This part closes the tail of a small tow tractor's chassis and passes the trailer pull into it. Positions are from the tractor's centre line and the floor.
- Chassis: two flat bars end against its front face, at 250 to 270 mm either side and 244 to 304 mm high. They are welded steel.
- Hitch: a plate of 170 x 120 x 12 mm, centred at 211 mm high, held by four M12 x 25 bolts at ±64 mm, 173 and 249 mm high.
- Charger housing: rests on the rear face from 330 mm up, 360 mm wide. Four M8 bolts at ±154 mm, 358 and 418 mm high, reach 12 mm past its wall.
- Load: 2,350 N rearward at the hitch, swinging up to 60° to each side. It acts on a pin 93 mm behind this part's rear face.
- Wet floors, damp air.
- 60 a year.

The pull enters near the middle and leaves through two bars 500 mm apart, so this is a plate in bending. I cut it by laser from 12 mm S235, weld it to the bars and paint it. The threads are tapped after welding.

In a straight pull each side carries 1,175 N over 186 mm from bolt to bar. Across the bolt line, 200 mm of height less two holes leaves 176 x 12²/6 = 4,224 mm³, so the stress is about 52 MPa. A pull to the side also turns the plate, with a lever of 99 mm from the pin to the plate's middle. The worst is at about 22°: one side then carries 2,350 x (cos 22°/2 + sin 22° x 99/500) = 1,264 N, and the bending stress is about 56 MPa, far below the 235 MPa at which S235 yields. The 12 mm also gives the M12 bolts one diameter of thread, without nuts behind.

The outline is 556 mm wide at the bars, 8 mm past each for the weld. It narrows to 220 mm at the bottom edge, and to 352 mm behind the housing, so that it stays hidden there. A window of 250 x 76 mm between the housing's bolts saves 1.8 kg where little load passes. The outline's corners are rounded at 8 mm.

The part in OpenSCAD (millimetres):

```openscad
// Rear plate, lying on its front face.
//
// The origin is on the tractor's centre line, 211 mm above the floor, and +y is up.

$fn = 96;
eps = 0.01;

DECK_TOP = 312;
DECK_T = 8;
DECK_UNDER = DECK_TOP - DECK_T;
BAR_T = 20;  // the flat bars under the deck
BAR_H = 60;
BAR_LOW = DECK_UNDER - BAR_H;
SIDE_X = 260;
REAR_PLATE_T = 12;
REAR_PLATE_TOP = 436;
DRAWBAR_Z = 200;
JAW_GAP = 30;
DRAWBAR_T = 8;
JAW_LOW = DRAWBAR_Z - DRAWBAR_T / 2;
HITCH_Z = JAW_LOW + JAW_GAP / 2;
HITCH_BOLTS = [for (x = [-64, 64], z = [-38, 38]) [x, z]];
CLEAT_BOLTS = [-30, 30];
HOUSING = [360, 355, 115];
HOUSING_LOW = 330;
HOUSING_CLEATS = [[-154, 388], [154, 388]];
HOUSING_BOLTS = [for (p = HOUSING_CLEATS, v = CLEAT_BOLTS) [p.x, p.y + v]];

CORNER_R = 8;
WINDOW = [250, 76];
WINDOW_R = 20;

half = [
    [110, 140],
    [SIDE_X + BAR_T / 2 + 8, BAR_LOW - 10],
    [SIDE_X + BAR_T / 2 + 8, DECK_UNDER + 8],
    [HOUSING[0] / 2 - 4, HOUSING_LOW],
    [HOUSING[0] / 2 - 4, REAR_PLATE_TOP]
];

module holes(d, points, depth) {
    for (p = points)
        translate([p.x, p.y, -eps])
            cylinder(d = d, h = depth + 2 * eps);
}

module outline() {
    // round the outer corners, then the inner ones
    offset(r = CORNER_R) offset(delta = -CORNER_R)
        offset(r = -CORNER_R) offset(delta = CORNER_R)
            translate([0, -HITCH_Z])
                polygon(concat(
                    half,
                    [for (i = [len(half) - 1 : -1 : 0]) [-half[i].x, half[i].y]]
                ));
}

module window() {
    translate([0, HOUSING_CLEATS[0].y - 10 - HITCH_Z])
        offset(r = WINDOW_R)
            square([WINDOW.x - 2 * WINDOW_R, WINDOW.y - 2 * WINDOW_R], center = true);
}

module plate() {
    difference() {
        linear_extrude(height = REAR_PLATE_T)
            difference() {
                outline();
                window();
            }
        holes(12, HITCH_BOLTS, REAR_PLATE_T);
        holes(8, [for (p = HOUSING_BOLTS) [p.x, p.y - HITCH_Z]], REAR_PLATE_T);
    }
}

plate();
```
